A robot's counterbalance cylinder swings through 26 degrees on a roller bearing, and we need the piece that keeps the bearing's inner ring on its fixed pin, 400 a year. Measured from the ring's outer face, the 40 mm pin ends 0.5 mm below it and has an M12 thread 24 mm deep, tightened to about 40 kN; the inner ring's face reaches from 40 to 49 mm diameter, the outer ring's from 61 to 68 mm, and the swinging eye surrounds the place with a 68 mm bore that runs 19 mm outward. The cylinder's 35 kN pull goes square into the pin and not through this piece, but glass dust settles on everything.

The piece has to press on the inner ring and touch nothing that swings. It is a round disc, so it is turned, then blackened. A 48 mm pad, 2 mm high, bears on the inner ring only. Because the pin ends 0.5 mm short, the screw's pull goes into the ring and not into the pin.

Above the pad the disc widens to 64 mm. That covers the gap between the rings against dust, 2 mm clear of the outer ring and 2 mm clear of the eye's bore.

The screw bends the disc between its head and the pad: 40,000/π × (22 − 8) mm = 178 N m. Across a diameter, 10 mm thick at the pad and 8 mm outside it, the section is about 690 mm³, so the stress is about 260 MPa. Mild steel yields at 235, so I take C45. The hole is 13.5 mm, a plain clearance for M12.

The model, in FreeCAD:

```python
"""Pivot cap. z = 0 is the bearing's middle and z points outward; the pad bears on the inner ring's outer face at z = 19."""

import FreeCAD as App
import Part
from FreeCAD import Vector

CLEAR = {3: 3.4, 4: 4.5, 5: 5.5, 6: 6.6, 8: 9, 10: 11, 12: 13.5, 16: 17.5}
BEARINGS = {"6002": (15, 32, 9), "6202": (15, 35, 11), "6905": (25, 42, 9), "6906": (30, 47, 9), "6907": (35, 55, 10), "6810": (50, 65, 7), "6820": (100, 125, 13), "SL04 5008": (40, 68, 38)}
PIN = dict(d=50, journal=40, depth=50, reach=141, cap=64, cap_thick=10, keeper=(31, 16, 48), keeper_thick=4, recess=5, recess_play=3)


def turned(outline):
    """A solid of revolution about the z axis."""
    points = [Vector(d / 2, 0, z) for d, z in outline]
    profile = Part.Face(Part.makePolygon(points + points[:1]))
    return profile.revolve(Vector(0, 0, 0), Vector(0, 0, 1), 360)


EYE_BEARING = BEARINGS["SL04 5008"]

half = EYE_BEARING[2] / 2
cap = turned([(CLEAR[12], half), (48, half), (48, half + 2), (PIN["cap"], half + 2), (PIN["cap"], half + PIN["cap_thick"] - 1), (PIN["cap"] - 2, half + PIN["cap_thick"]), (CLEAR[12], half + PIN["cap_thick"])])

result = cap
Part.show(result)
```
